Cables rise through the middle of a turning robot column and twist as it turns. Their lower end must be held still, exactly on the turning axis. Design the support that does this.

- It stands on a steel floor plate. Datum: the plate's top, on the axis.
- It carries an M63 cable gland upright on the axis, with the gland's seat 114 mm above the datum. The gland's collar is 73 mm across, and its lock nut below is 72 mm across flats.
- The bundle is about 50 mm thick. It comes in low from one side and bends up into the gland.
- The column turns 165 degrees each way, and the twisting cables pull on the gland.
- A fitter must reach the nut from the side.
- The nearest fixed neighbour, the end of a proximity switch, is 150 mm from the axis.
- Closed, dusty drum; 120 needed a year.

The bundle has to enter from the side and a hand has to reach the nut, so the support is a bridge with two open ends. One strip of 4.76 mm S235, laser-cut and folded twice to a U, gives that without a joint of its own. The legs are welded to the floor plate.

The top is 150 mm wide. With 6 mm inside bends, about 128 mm of it stays flat underneath, and the lock nut measures 83 mm over its corners. The strip is 90 mm long for the same reason: the nut sits wholly on metal. The 64 mm hole clears the M63 thread by 1 mm.

Under the top, 109 mm of height remains for the cables to turn upward. The legs stand 75 mm either side of the axis, so they resist the cables' twist as a pair. Paint goes on with the base after welding.

The part in FreeCAD (millimetres):

```python
"""Harness stool. z = 0 is the floor plate's underside; the brief's datum, the plate's top, lies at z = 15.88."""

import FreeCAD as App
import Part
from FreeCAD import Vector

T5 = 4.76
T16 = 15.88
STOOL_W, STOOL_L, STOOL_Z, STOOL_BEND = 150, 90, 130, 6  # holds the harness's lower end on the slew axis
BUNDLE_THREAD = 63


def arch(width, top, radius):
    """A block standing on the floor plate, its two long top edges rounded."""
    block = Part.makeBox(STOOL_L, width, top - T16, Vector(-STOOL_L / 2, -width / 2, T16))
    edges = [
        e for e in block.Edges
        if abs(e.CenterOfMass.z - top) < 0.01 and abs(abs(e.CenterOfMass.y) - width / 2) < 0.01
    ]
    return block.makeFillet(radius, edges)


outside = arch(STOOL_W, STOOL_Z, STOOL_BEND + T5)
inside = arch(STOOL_W - 2 * T5, STOOL_Z - T5, STOOL_BEND)
stool = outside.cut(inside)

bore = Part.makeCylinder((BUNDLE_THREAD + 1) / 2, T5 + 2, Vector(0, 0, STOOL_Z - T5 - 1))

result = stool.cut(bore)
Part.show(result)
```
